120 a year, twelve to a gripper: a soft tentacle that hangs limp over a small plant, curls under it when filled with air at 1.72 bar, and falls straight again when vented.

Its top end pushes over a nylon barb, 5 mm long and 2.2 mm at its widest, with a 1.7 mm stem and a 1.1 mm air hole. Twine and adhesive are added there later. The bottom end is closed with a plug of adhesive. Measured from the top end, it may hang no more than 300 mm.

The plant is up to 125 mm across and 70 mm high, so about 130 mm of length is spent before the tentacle can hook, and it then needs at least one full turn. Its share of the plant is 0.12 N, and of a hard tug 2.3 N. It will be fitted at any angle, by students, among damp soil.

A tube with its bore off centre curls by itself, because air stretches the thin wall more than the thick one. I use silicone of 28 Shore A, 4.5 mm across, with a 1.6 mm bore and walls of 0.4 and 2.5 mm. The bore stretches by 38% over the barb and so grips it.

I estimate a coil of 12.5 mm radius at 1.72 bar, to be tested. One turn then takes 79 mm. At 260 mm long, 130 mm remain after the drape, or 1.5 turns without the two held ends.

The thin wall decides the process. A mould would need a core 260 mm long, and a bow of 0.4 mm would break through. An extrusion die holds the wall along the whole length, so the part is tube cut square, 31 m of it a year. It has no features to line up and fits at any angle.

The 2.3 N tug spreads over 13.9 mm², or 0.17 MPa.

The part in FreeCAD (millimetres):

```python
"""Filament. Its bore runs down the z axis, and its thin wall faces +x."""

import FreeCAD as App
import Part
from FreeCAD import Vector

FILAMENT_L = 260
FILAMENT_D = 4.5
BORE_D, THIN_WALL = 1.6, 0.4  # the thick wall is 2.5; at working pressure the thin one stretches 170% of the 700% that it bears
BORE_OFFSET = (FILAMENT_D - BORE_D) / 2 - THIN_WALL

filament = Part.makeCylinder(FILAMENT_D / 2, FILAMENT_L, Vector(-BORE_OFFSET, 0, -FILAMENT_L))
bore = Part.makeCylinder(BORE_D / 2, FILAMENT_L, Vector(0, 0, -FILAMENT_L))

result = filament.cut(bore)
Part.show(result)
```
